- Three of these carry a telescopic mast while its stand is wheeled about. Each is turned by hand from upright to pointing inward, and must stay where it is put.
- Datum: the pivot's axis, level and across the post.
- Pivot: a fixed 7.98 mm sleeve between two cheeks 40 mm apart. A 0.5 mm wave washer shares that gap.
- Post: a flat upright face 12 mm behind the pivot.
- Mast's foot: its ear must rest 12 mm above the pivot. The ear comes to 32.5 mm from the pivot and is 35 mm wide, with a 6.5 mm slit in its middle. It is held 20 mm higher while the pawl turns.
- With the pawl upright, moving parts pass 25 mm in front of the pivot.
- Load: 255 N each.
- Rain and road dirt; 15 a year.

The pawl needs two resting positions and no latch, so the post serves as the stop for both. Upright, the long back lies flat on the post. Turned in, that back becomes the seat, 12 mm above the pivot, and the heel meets the post below the pivot.

The nose reaches 42 mm and so carries 9.5 mm of the ear. It cannot be much longer: its corner swings on a 43.7 mm radius, and the raised ear's corner is 45.6 mm away.

Under load the heel presses on the post with about 255 × 37 / 17 = 555 N, which is harmless. Upright, the front stands 18 mm from the pivot, inside the 25 mm allowed.

The body is 39.3 mm wide, which leaves 0.7 mm for the wave washer; its friction holds the pawl. One profile with one 8.2 mm hole is quickly milled from a 6061 block.

CAD program (CadQuery, mm):

```python
"""Park pawl. It stands upright against the post; turned in, it carries the mast's foot on its back, and its heel bears on the post.
Drawn upright but lying on its side: the pivot's level axis is Z here, +Y points up and +X to the post."""

import cadquery as cq

PIN_D = 8
PAWL_W = 39.3
PAWL_BACK = 12
PAWL_NOSE = 42
PAWL_HEEL = 18

# (x, y, corner radius)
outline = [
    (-PAWL_HEEL, -PAWL_BACK, 1),
    (PAWL_BACK, -PAWL_BACK, PAWL_BACK + 2),
    (PAWL_BACK, PAWL_NOSE, 1),
    (2, PAWL_NOSE, 3),
    (-PAWL_HEEL, 0, 6),
]

pawl = cq.Workplane("XY").polyline([(x, y) for x, y, r in outline]).close().extrude(PAWL_W)
for x, y, r in outline:
    pawl = pawl.edges(cq.selectors.NearestToPointSelector((x, y, PAWL_W / 2))).fillet(r)

pawl = pawl.faces(">Z").workplane(origin=(0, 0, PAWL_W)).hole(PIN_D + 0.2)

result = pawl
```
